We ship a vacuum pump with its inlet open, and need something to close it until the customer bolts it up. The inlet flange is 279.4 mm across and 11 mm thick, with a 200 mm bore and eight 21 mm holes on a 241.3 mm circle. A rubber seal ring sits in its face between 207 and 217 mm and stands 0.9 mm proud. The nearest delicate part is 4 mm behind the face. Assume that somebody leans on the middle with 300 N. It's held by four cable ties, 3.6 mm wide and 1.2 mm thick, each looped through a flange hole and round the rim. There's no vacuum inside during transport. The customer throws it away or keeps it. 600 a year.

A flat disc does the whole job, so I laser-cut it from 5 mm 5052 aluminium sheet. The only second operation is to deburr the rim and the holes on both faces, because the cut leaves sharp edges where the nylon ties bend and where hands take hold. It has the flange's own diameter, 279.4 mm, so the ties lie straight across both rims and the whole seal ring is covered.

With 300 N on the middle of the 200 mm opening, the disc bends about 0.2 mm, against 4 mm to the first part behind it.

Four holes sit on the same 241.3 mm circle, at every second flange hole, so the ties pull evenly. They're 16 mm, not 21: a 3.6 mm tie passes easily, and 11 mm of metal is left between hole and rim. The cover weighs about 0.8 kg, which four ties hold without trouble.

CAD program (build123d, mm):

```python
"""Shipping cover."""

from math import cos, radians, sin
from build123d import *

FLANGE_D = 279.4
FLANGE_PCD = 241.3
FLANGE_HOLES = 8
HOLE_START = 180 / FLANGE_HOLES
COVER_T, COVER_HOLE, TIES = 5, 16, 4
UP = (Align.CENTER, Align.CENTER, Align.MIN)


def disc(d, z0, z1, mode=Mode.ADD):
    with Locations((0, 0, min(z0, z1))):
        Cylinder(d / 2, abs(z1 - z0), align=UP, mode=mode)


def bore(d, z0, z1):
    disc(d, z0, z1, Mode.SUBTRACT)


def circle_of(d, n, start=0):
    return [(d / 2 * cos(radians(start + 360 * k / n)), d / 2 * sin(radians(start + 360 * k / n))) for k in range(n)]


with BuildPart() as p:
    disc(FLANGE_D, 0, COVER_T)
    with Locations(circle_of(FLANGE_PCD, TIES, HOLE_START)):
        bore(COVER_HOLE, 0, COVER_T)

result = p.part
```
